This shaft passes the motor's torque from a small belt to the main belt pulley of a linear slide. Measure from the middle of the main pulley, positive toward the input side.

- Main pulley: bore 22, 38 long, with a 6 x 6 x 32 key.
- Two 6204 bearings (20 x 47 x 14), from 27 to 41 on each side. The one on the input side locates the shaft and has a 20 mm shaft circlip outside it.
- A loose spacer, 8 long and 27 across, between the pulley and the other bearing. A washer outside that bearing clamps the whole row with an M6 screw.
- Input pulley: bore 15, from 69 to 103, with a 5 x 5 x 20 key. Its slit hub, from 91 to 103, clamps it to the shaft.

Peak torque is 14.4 N m at up to 800 rpm. The main belt pulls up to 1,200 N at 0, and the small belt 380 N at 80. We need 200 a year.

I turn it from C45 from both ends and grind the two bearing seats, which are 20.01 mm for a tight fit.

A 27 mm collar fills the 8 mm between the pulley and the locating bearing. The end screw pulls everything against it. For that to work the shaft must not take the clamp force itself, so it ends 0.5 mm inside the outer bearing's face, and the step behind that bearing stands 0.5 mm back too.

From the collar the diameters fall toward the input: 19 mm for the neck, then 15 mm for the pulley.

- At the 19 mm circlip groove the small belt bends the shaft with 380 × 39 = 14.8 N m, which is 22 MPa.
- Under the input keyway, taken as a 12 mm round, the peak torque gives 42 MPa in shear.

Both are low for C45. The keyways lie in line, so they can be milled in one set-up. The M6 thread is 17 mm deep.

The part in CadQuery (millimetres):

```python
"""Drive shaft."""

import cadquery as cq

PITCH = {3: 0.5, 4: 0.7, 5: 0.8, 6: 1, 8: 1.25}  # ISO metric coarse
LEAD_IN = 0.5  # chamfer of bores, seats and shaft ends

MAIN_W = 30
SHORT_W = 20
PULLEY_L = MAIN_W + 8
DRIVE_BEARING = (20, 47, 14, 28.6)  # 6204
BEARING_Y = 27
SHAFT_CLIP = (1.2, 19, 1.3, 4, 2.6, 2, 3.6)  # DIN 471 20: thickness, groove, its width, lug, ring, hole, gap
OUTER_Y = BEARING_Y + DRIVE_BEARING[2]
SHAFT_Y0, SHAFT_Y1, SEAT_D, COLLAR_D, NECK_D, INPUT_D, INPUT_Y = 0.5 - OUTER_Y, 103, 22, 27, 19, 15, 69
K6, SLIP = 0.01, -0.02  # on the diameter of bearing seats, and of seats that slide
MAIN_KEY, INPUT_KEY = (6, 32, 3.5, 2.8), (5, 20, 3, 2.3)  # DIN 6885 A: width, length, depth in shaft and hub
SHORT_FACE = SHORT_W + 2
SHAFT_THREAD = (6, 17)  # diameter, depth


def shaft_steps():
    """(diameter, from, to) along the drive shaft: bearing, pulley, collar, bearing, neck, input pulley."""
    bearing, outer = DRIVE_BEARING[0] + K6, OUTER_Y + 4
    return [(bearing, SHAFT_Y0, LEAD_IN - BEARING_Y), (SEAT_D + SLIP, LEAD_IN - BEARING_Y, PULLEY_L / 2), (COLLAR_D, PULLEY_L / 2, BEARING_Y),
            (bearing, BEARING_Y, outer), (NECK_D, outer, INPUT_Y), (INPUT_D + SLIP, INPUT_Y, SHAFT_Y1)]


SHAFT_GROOVE = (SHAFT_CLIP[1], OUTER_Y, OUTER_Y + SHAFT_CLIP[2])  # for the circlip: diameter, from, to
KEYWAYS = [(MAIN_KEY, SEAT_D, 0), (INPUT_KEY, INPUT_D, INPUT_Y + SHORT_FACE - INPUT_KEY[1] / 2)]  # key, shaft, middle

steps = shaft_steps()
shaft = (
    cq.Workplane("XZ")
    .polyline([(0, SHAFT_Y0), *[(d / 2, z) for d, z0, z1 in steps for z in (z0, z1)], (0, SHAFT_Y1)])
    .close()
    .revolve(360, (0, 0, 0), (0, 1, 0))
    .faces("<Z or >Z")
    .edges()
    .chamfer(LEAD_IN)
)

groove_d, groove_z0, groove_z1 = SHAFT_GROOVE
shaft = shaft.cut(
    cq.Workplane("XY", origin=(0, 0, groove_z0)).circle(COLLAR_D).circle(groove_d / 2).extrude(groove_z1 - groove_z0)
)

for (width, length, deep, _), d, z in KEYWAYS:
    shaft = shaft.cut(cq.Workplane("YZ", origin=(d / 2 - deep, 0, z)).slot2D(length, width, 90).extrude(d / 2 + deep))

thread_d, thread_depth = SHAFT_THREAD
pitch = PITCH[thread_d]
end = cq.Workplane("XY", origin=(0, 0, SHAFT_Y0))
shaft = shaft.cut(end.circle(thread_d / 2).extrude(thread_depth))
shaft = shaft.cut(end.circle((thread_d - pitch) / 2).extrude(thread_depth + 3 * pitch))  # room for chips under the tap

result = shaft
```
